- Holds the loose end of a tape's backing on a winding hub, so that the first turn catches. Pulled out by hand, it must free the full coil.
- Datum: the face of the hub's flange, on the axis.
- Hub: plastic, 40 mm across, 52 mm long, with two opposite grooves along its whole length, 3 wide and 1 deep.
- Backing: up to 50 mm wide, 12 mm on the present roll, always with one edge at the flange; 0.1 mm thick, pulled with about 5 N.
- In the way, on the axis beyond the hub: lock nuts 32 mm across up to 68 mm from the datum, a 20 mm sleeve up to 73, a screw head 7.6 mm across up to 76.5.
- It turns with the hub. The nuts and the sleeve turn faster and the screw stands still, so it must touch none of them.
- Wanted: 40 a year.

A U of spring wire does it with no loose parts: two legs pinch the backing into the grooves, and the bow between them is the handle. The wire is 2.5 mm, which drops into a 3 mm groove.

The groove floors are 38 mm apart and the legs 37.4 mm at the bow. Parallel legs do not hold a narrow backing. Only the hub's outer end spreads them, by 0.3 mm each; the bow turns each leg by 0.8 degrees, and 51 mm further in the tips stand 0.7 mm off the floors, where a 12 mm backing lies loose. So each leg has an inward bend of 3.5 degrees, 15 mm from the bow, and the free tips are 32 mm apart. The hand spreads them by 3 mm each to put the clip on, and lets them down on the backing. They then press on it beside the flange with about 5 N each. At a friction of 0.2 on both its faces, one leg holds only 2 N, so the end must be laid under both: the half turn round the hub raises the first leg's 2 N to 3.7 N, and the second adds 2 N, together nearly 6 N against the pull of 5 N. The groove's edges add to that. In a groove 1 mm deep the wire stands 1.5 mm proud at the tips, and 2.1 mm at the bends, where the spread legs lift 0.6 mm off the floors. The coil winds over it, and once the clip is out the coil is slack and slides off. As the tips leave the hub's end they spring in to 32 mm, just the width of the lock nuts, and can catch on them; the hand then spreads them again to bring the clip past.

The legs are 59 mm long, more than the widest backing. Set 1 mm off the flange, they put the bow's centre at 60 mm. The half-round bow then clears the 32 mm nuts by about 0.8 mm, which is the tightest spot, and the screw head by about 1.5 mm, as the spread legs draw the top of the bow 0.2 mm in.

CAD program (build123d, mm):

```python
"""Liner clip. It springs over the winding hub and pinches the end of the backing (the liner); pulled out, it leaves the coil slack.
z = 0 is at the tips of the legs, 1 mm off the hub's flange, and the bow is at the top.
It is drawn free, with the tips 32 mm apart; the hub spreads them to 38."""

from build123d import *

TAKE_UP_CORE = 40
CLIP_WIRE = 2.5
CLIP_LEG = 59
CLIP_GROOVE_D = 1
CLIP_PINCH = 0.3
CLIP_BEND = 15  # from the bow to each leg's inward bend, which makes the tips press beside the flange
CLIP_BEND_R = 10
CLIP_LEAN = 3.5  # degrees
BEND_Z = CLIP_LEG - CLIP_BEND
CLIP_R = (TAKE_UP_CORE + CLIP_WIRE) / 2 - CLIP_GROOVE_D - CLIP_PINCH

with BuildPart() as part:
    with BuildLine(Plane.XZ) as path:
        first = CenterArc((CLIP_R - CLIP_BEND_R, BEND_Z), CLIP_BEND_R, -CLIP_LEAN, CLIP_LEAN)
        Line((CLIP_R, BEND_Z), (CLIP_R, CLIP_LEG))
        CenterArc((0, CLIP_LEG), CLIP_R, 0, 180)
        Line((-CLIP_R, CLIP_LEG), (-CLIP_R, BEND_Z))
        last = CenterArc((CLIP_BEND_R - CLIP_R, BEND_Z), CLIP_BEND_R, 180, CLIP_LEAN)
        for end, way in ((first @ 0, first % 0), (last @ 1, last % 1)):
            Line(end, end - way * (end.Z / way.Z))  # straight on from the bend to the tip at z = 0
    wire = path.wire()
    with BuildSketch(Plane(wire @ 0, z_dir=wire % 0)):
        Circle(CLIP_WIRE / 2)
    sweep(path=wire)

result = part.part
```
